Design the small sprocket that drives a dough mixer's bowl.

- It sits on an upright 28 mm shaft turning at 46.7 rpm. The bowl's wheel has 56 teeth and should turn at 9.5 to 10.5 rpm.
- Chain: 10B-1, pitch 15.875, roller 10.16, inner width 9.65, link plates 14.6 high.
- Heights from the chain's middle plane: the gearbox's hollow shaft ends at −42, and a shoulder on the shaft, 30 mm across, stands at +14. The sprocket must fill this gap, as the stack is clamped through it.
- A plate from −46 to −38 surrounds the shaft with a 60 mm hole.
- The shaft's 8 mm key stands 3 mm proud and reaches up to +8.5.
- Torque: normally 17 N m, but about 575 N m if the bowl jams: the gearmotor is rated for 230 N m, and its motor pulls about 2.5 times that before it stalls.
- Greased chain, dusty air; 1,000 a year.

The speed range allows 11.4 to 12.6 teeth, so it has 12, and the bowl turns at 10.0 rpm. So few teeth meet the chain often, so I make it of C45, hardened, with the bore ground afterwards. It is turned, the teeth are milled to ISO 606, and one keyway is broached.

The teeth are 9.1 mm wide for the chain's 9.65 mm, and relieved on both sides to lead the link plates in. The tip diameter is 67 mm.

The hub is 43 mm across. Midway along a link the chain's line is 29.6 mm from the axis, so the link plates come in to 22.3 mm and clear the hub by 0.8 mm. Over the keyway 4.2 mm of wall remains. The hub runs from −42 to +14, so it is its own spacer, and it passes the plate's hole with 8.5 mm all round.

With a jammed bowl the key takes 575 / 0.014 = 41 kN. Over about 46 mm of straight flank, 3 mm high, that is roughly 300 MPa. The key's steel, cold-drawn C45, yields above 400 MPa, so this is acceptable for a rare event.

The part in OpenSCAD (millimetres):

```openscad
// Drive pinion.

$fn = 96;

DECK_Z = 282;
DRIVE_TEETH = 12;
CHAIN = 15.875;
ROLLER = 10.16;
SEAT = 5.15;
SEAT_ANGLE = 135;
TOOTH_W = 9.1;
RELIEF = 2;
GEAR_Z = 120;
GEAR_HUB = 120;
SHAFT_D = 28;
KEY_W = 8;
KEY_TOP = 17.3;
HUB_KEYWAY = KEY_W + 0.07;  // the middle of D10, for h9 keys
CHAIN_Z = -60;
HUB_D = 43;
CHAMFER = 0.4;
eps = 0.01;

PINION_Z = GEAR_Z + GEAR_HUB / 2;
PINION_TOP = DECK_Z + CHAIN_Z + 14;

function polar(r, angle) = [r * cos(angle), r * sin(angle)];

function pitch_r(count) = CHAIN / 2 / sin(180 / count);

function tip_d(count) = round(CHAIN / tan(180 / count) + 8);

function flank_r(count) = 0.12 * ROLLER * (count + 2);

// Points of an arc in n steps, without its end point.
function arc(centre, r, start, end, n) =
    [for (i = [0 : n - 1]) centre + polar(r, start + (end - start) * i / n)];

function turn(p, angle) =
    [p.x * cos(angle) - p.y * sin(angle), p.x * sin(angle) + p.y * cos(angle)];

// Outline of one tooth gap and tooth to ISO 606: seat, flank, tip, flank.
function tooth(count) =
    let (
        tip = tip_d(count) / 2,
        flank = flank_r(count),
        opening = SEAT_ANGLE - 90 / count,
        step = 360 / count,
        roller = [pitch_r(count), 0],
        c = roller + polar(SEAT + flank, 180 - opening / 2),
        centre = norm(c),
        centre_angle = atan2(c.y, c.x),
        reach = acos((tip^2 + centre^2 - flank^2) / (2 * tip * centre)),
        top_angle = centre_angle - reach,
        top = polar(tip, top_angle) - c,
        flank_end = atan2(top.y, top.x)
    )
    concat(
        arc(roller, SEAT, 180 + opening / 2, 180 - opening / 2, 36),
        arc(c, flank, -opening / 2, flank_end, 10),
        arc([0, 0], tip, top_angle, step - top_angle, 4),
        arc(polar(centre, step - centre_angle), flank,
            step - flank_end, step + opening / 2, 10)
    );

// A toothed plate, relieved on both sides to lead the link plates in.
module teeth(count) {
    tip = tip_d(count) / 2;
    half = TOOTH_W / 2;
    outline = tooth(count);

    difference() {
        linear_extrude(TOOTH_W, center = true)
            polygon([for (k = [0 : count - 1], p = outline) turn(p, 360 * k / count)]);
        for (side = [0, 1])
            mirror([0, 0, side])
                rotate_extrude()
                    polygon([
                        [tip - 10, half + RELIEF],
                        [tip + 2.5, half - 1.5 * RELIEF],
                        [tip + 2.5, half + RELIEF]
                    ]);
    }
}

// Shaft bore, chamfered at both ends.
module bore(z0, z1) {
    r = (SHAFT_D + 0.02) / 2;
    rotate_extrude()
        polygon([
            [0, z0 - eps],
            [r + CHAMFER + eps, z0 - eps],
            [r, z0 + CHAMFER],
            [r, z1 - CHAMFER],
            [r + CHAMFER + eps, z1 + eps],
            [0, z1 + eps]
        ]);
}

count = DRIVE_TEETH;
z0 = PINION_Z - DECK_Z - CHAIN_Z;
z1 = PINION_TOP - DECK_Z - CHAIN_Z;

difference() {
    union() {
        teeth(count);
        // hub
        translate([0, 0, z0])
            cylinder(d = HUB_D, h = z1 - z0);
    }
    bore(z0, z1);
    // keyway
    translate([0, -HUB_KEYWAY / 2, z0 - eps])
        cube([KEY_TOP, HUB_KEYWAY, z1 - z0 + 2 * eps]);
}
```
